- Closes the rear end of an aluminium channel that houses a robot's track gears.
- The channel's end face is 138 mm wide and 80 mm deep, not counting its cooling ribs. Measured from the middle of its open side, M4 threads lie at ±63.5 mm across and at 7 and 60 mm deep. The channel's two outer corners are bevelled by 2 mm.
- The open side stands on a hull wall, so nothing may reach past it.
- The joint is made with liquid sealant and must keep out water and mud.
- A rubber track runs round this end and carries stones past it. Its guides pass about 8 mm from the end face's outer corners.
- No working load besides those stones.
- 600 a year.

This is a flat lid for a sealed joint, so a laser-cut plate does the job without any tool. It follows the channel's end, 138 × 80 mm, including the 2 mm bevels, and stops flush at the open side.

The thickness comes from the screws. Stones pass close by, so I want no heads standing out for them to jam against. An M4 countersink with a 9 mm mouth is 2.25 mm deep; a 3 mm plate holds it and leaves 0.75 mm of straight hole. In 2 mm sheet the cone would break through.

With the plate on, about 7 mm remain to the track's guides. Being 6061, it matches the aluminium channel, so the wet joint has no second metal apart from the screws. After the laser, the four holes are drilled and countersunk.

CAD program (CadQuery, mm):

```python
"""Housing end."""

import cadquery as cq

SPONSON_H = 69
HOUSING_FACE = 80
END_T = 3
END_SCREWS = [(x, y) for x in (-63.5, 63.5) for y in (7, 60)]
CLEAR = {2: 2.4, 3: 3.4, 4: 4.5, 5: 5.5, 6: 6.6, 8: 9}


def countersink(body, points, m):
    """For ISO 10642 heads."""
    return (
        body.faces(">Z")
        .workplane(origin=(0, 0, 0))
        .pushPoints(points)
        .cskHole(CLEAR[m], 2.25 * m, 90)
    )


def end_plate(depth):
    """Closes a channel's end, on which z = 0 lies; X runs across from the middle, and Y is the depth from the open side."""
    plate = (
        cq.Workplane("XY")
        .box(2 * SPONSON_H, depth, END_T, centered=(True, False, False))
        .edges("|Z and >Y")
        .chamfer(2)
    )
    return countersink(plate, END_SCREWS, 4)


def make_housing_end():
    return end_plate(HOUSING_FACE)


result = make_housing_end()
```
